A clamped roller axle stands on an aluminium floor, and something must carry its lower bearing 4.5 mm above that floor and keep the axle upright. The axle is 12 mm in diameter and held down by an M5 screw up to 1 mm off its centre; the bearing's inner ring measures 15.8 mm outside, and the outer ring, which turns, begins at 16.2 mm. A circlip turns with it between 3.3 and 4.5 mm above the floor, with lugs that reach in to about 16.7 mm, inside a roller with a 24 mm bore. The roller is pushed sideways by up to 769 N at 10.5 mm above the floor. Make 600 a year.

Sideways load tries to tip the axle with 769 × 10.5 = 8,075 N mm, so the part wants a wide base, while the turning circlip leaves room for only a narrow top. A stepped ring answers both.

The foot is 21 mm in diameter and 2.5 mm high. With the screw 1 mm off centre, its shortest lever is 9.5 mm, and at 8,075 / 9.5 = 850 N of clamping the axle would tip over the foot's edge. To keep the joint shut all round, the thrust must stay within (21² + 12.1²) / (8 × 21) = 3.5 mm of the foot's centre. The screw's offset uses up 1 mm of that, so the joint needs 8,075 / 2.5 = 3,230 N. An M5 screw of grade 8.8 gives about 6 kN, nearly twice that. The foot's top stays 0.8 mm below the circlip.

The neck is 15.5 mm in diameter. It bears on the inner ring only and passes inside the circlip's lugs.

A 12.1 mm bore slips over the axle. The ring is turned, drilled and parted off from 303 stainless bar, then faced to 4.5 mm, because its length sets the bearing's height.

CAD program (CadQuery, mm):

```python
"""Spacer. Its wide foot keeps the idler upright; its neck bears on the inner ring only."""

import cadquery as cq

FLOOR_Z = 53
MESH_Z = 63.5
BEARING_W = 6
BEARING_Z = MESH_Z - BEARING_W
SPACER_BORE, SPACER_D, SPACER_NECK, SPACER_FOOT = 12.1, 21, 15.5, 2.5

spacer = (
    cq.Workplane("XY")
    .circle(SPACER_D / 2)
    .extrude(SPACER_FOOT)
    .union(cq.Workplane("XY").circle(SPACER_NECK / 2).extrude(BEARING_Z - FLOOR_Z))
    .faces(">Z")
    .workplane()
    .hole(SPACER_BORE)
)

result = spacer
```
